- **Use:** joins the heads of four posts in a stand where a robot lays down a sheet to take a new hold.
- **Datum:** the middle of the row, level with the post tops.
- **Posts:** 100 mm square tubes, centred at ±245 and ±995 mm.
- **Arms:** four 80 mm wide tubes lie across, one above each post, their undersides 60 mm above the datum. They reach forward.
- **Gussets:** an 8 mm plate under each arm, in line with the middle of its post, is welded to arm and post. It lies against the beam's front face, from 40 mm below the datum to 60 mm above it.
- **Load:** a 100 kg sheet may rest on two arms only, 490 N on each, up to 820 mm in front of the posts.
- **Joints:** all neighbours are welded steel.
- **Quantity:** 150 a year, for indoor use.

Each loaded arm twists the beam with at most 490 N × 0.82 m = 400 N·m, as a gusset leads part of it straight into the post. A closed tube resists that far better than a channel or flat bar, and passes part of the twist to posts whose arms are empty.

I use stock box section, 100 × 60 × 4 mm, in S235. The 60 mm side fills the height between posts and arms. The 100 mm side matches the posts, so the faces are flush and the seams lie flat. The twist makes a shear of 400,000 / (2 × 96 × 56 × 4) = 9 MPa.

At 2,100 mm the beam reaches 5 mm past the outer posts, a ledge for the end seams. It has no holes; sawing is the only work before welding.

CAD program (CadQuery, mm):

```python
"""Regrip beam, drawn from the middle of one end: x points forward, y up and z along the beam. The brief's datum lies at (0, -30, 1050)."""

import cadquery as cq


def sawn(wide, high, wall, length):
    """A length of box section."""
    bore = (
        cq.Workplane("XY")
        .rect(wide - 2 * wall, high - 2 * wall)
        .extrude(length)
        .edges("|Z")
        .fillet(wall)
    )
    return (
        cq.Workplane("XY")
        .rect(wide, high)
        .extrude(length)
        .edges("|Z")
        .fillet(2 * wall)
        .cut(bore)
    )


REGRIP_BEAM = (100, 60, 4, 2100)

result = sawn(*REGRIP_BEAM)
```
